- Passes the push of a swinging yoke to a straight-sliding rod, inside a turbocharger's oil chamber.
- Datum: the rod's axis, which is also the axis of the screw in its end.
- Yoke: an 8 mm reamed eye, square to the rod, from 8.1 to 20.9 mm inboard. It swings 8.8 degrees each way on a 49 mm arm, so the eye also moves 0.58 mm across the rod.
- Rod: an end face 11.9 mm across and a screw head 10 mm across stand 8.2 mm apart, joined by a 6 mm shoulder. The block works between them.
- Chamber wall: 10 mm outboard.
- Load: 150 N either way along the rod; 300 N if one side carries everything.
- Rod and screw are hardened steel, the yoke is steel; oil splash.
- Two per unit, 40,000 a year.

The block turns in one neighbour and slides on another, both steel, so it is phosphor bronze. It is turned from bar, its two flats are milled, and one hole is drilled.

A 7.95 mm trunnion turns in the eye with 0.05 mm of play and fills about 11 mm of its length. At 300 N the bending where it leaves the eye, 8.1 mm from the load, is 32 × 300 × 8.1 / (π × 7.95³) = 49 MPa, which the bronze bears.

The head is 14 mm across with flats 8 mm apart, so it has 0.2 mm between rod and screw head. The flats are 11.5 mm wide, so they cover the screw head and nearly all of the rod's end.

The hole is 7.3 mm for a 6 mm shoulder. That gives 0.65 mm each way, just more than the 0.58 mm that the eye moves across the rod. With a close hole, the linkage would jam at the ends of its swing. The head ends 6 mm outboard, clear of the wall.

The model, in OpenSCAD:

```openscad
/*
Yoke block. Swivels in the yoke's eye, and slides between the push rod's end and the head of its screw.

X runs outboard along the trunnion, and the rod's axis is parallel to Z at x = 52. ROD_Y and BLOCK_Y are measured along X.
*/

$fn = 96;

ROD_Y = 52;
PLAY = 0.05;
TRUNNION_D = 8;
YOKE_IN = 34;
BLOCK_D = 14;
BLOCK_T = 8;
BLOCK_Y = [45, 58];
BLOCK_HOLE_D = 7.3;

TRUNNION_R = (TRUNNION_D - PLAY) / 2;
BLOCK = [ // [x, radius]
    [YOKE_IN - 1, TRUNNION_R - 0.5],
    [YOKE_IN - 0.5, TRUNNION_R],
    [BLOCK_Y[0], TRUNNION_R],
    [BLOCK_Y[0], BLOCK_D / 2],
    [BLOCK_Y[1], BLOCK_D / 2]
];

eps = 0.01;

module flats() {
    for (side = [-1, 1])
        translate([ROD_Y, 0, side * BLOCK_T])
            cube([2 * BLOCK_D, BLOCK_D, BLOCK_T], center = true);
}

module swivel() {
    difference() {
        rotate([0, 90, 0])
            rotate_extrude()
                polygon([
                    [0, BLOCK[0][0]],
                    for (p = BLOCK) [p[1], p[0]],
                    [0, BLOCK_Y[1]]
                ]);
        flats();
        translate([ROD_Y, 0, 0])
            cylinder(d = BLOCK_HOLE_D, h = BLOCK_T + 2 * eps, center = true);
    }
}

swivel();
```
